In a robot's forearm drive, a fixed stainless tube guards the cables and keeps the gear grease in. The tube is 39.9 mm outside with a 3 mm wall. Design the piece that holds its rear end to the aluminium gear cover and closes the joint there; 1,000 a year.

All sizes are from the tube's axis. The cover's face is flat and has three M5 threads on a 58 mm circle, one at the top and the others at 120°. Round the tube the cover has a recess, 48 mm in diameter and 2.3 mm deep, for an O-ring with a 3 mm cord. Your piece must press this ring flat with the face.

A motor's flange sits on the same face, and its straight upper edge runs 35 mm below the axis. The load is only the O-ring's squeeze and a light twist from the cables. The tube may be joined permanently.

A flat ring welded to the tube holds it and presses the O-ring in one piece. The material is 304, like the tube, so the two weld cleanly and neither rusts.

The motor sets the outside: at 69 mm diameter the ring's radius is 34.5 mm, which clears the motor's edge by 0.5 mm. That still leaves 2.75 mm of metal outside the 5.5 mm screw holes.

The bore is 40.2 mm, a loose fit on the tube that the weld closes. Between the recess's edge at 24 mm radius and the holes, which begin at 26.25 mm, a closed band of 2.25 mm lies on the cover. The screws therefore stay outside the seal. The ring squeezes the cord from 3 to 2.3 mm.

Sheet of 3 mm matches the tube's wall, which helps the weld. Laser cutting gives the outline, bore and holes; tumbling removes burrs that would hold the ring off the face.

The model, in build123d:

```python
"""Roll tube flange."""

import math
from build123d import *

CENTRE = (0, 0)
CLEAR = {4: 4.5, 5: 5.5, 6: 6.6, 8: 9, 10: 11, 12: 13.5, 16: 17.5, 20: 24}


def ring(d, count, start=0.0, about=CENTRE):
    """Points evenly round a bolt circle."""
    return [polar(d / 2, start + 360 * k / count, about) for k in range(count)]


def polar(r, angle, about=CENTRE):
    return about[0] + r * math.cos(math.radians(angle)), about[1] + r * math.sin(math.radians(angle))


PANEL_T = 3
ROLL_TUBE = (40, 3)
ROLL_TUBE_SCREWS = ring(58, 3, 90)
outside = 69
bore = ROLL_TUBE[0] + 0.2
thickness = PANEL_T
hole = CLEAR[5]
places = ROLL_TUBE_SCREWS

with BuildPart() as disc:
    Cylinder(outside / 2, thickness, align=(Align.CENTER, Align.CENTER, Align.MIN))
    Hole(bore / 2)
    with Locations(*places):
        Hole(hole / 2)

result = disc.part
```
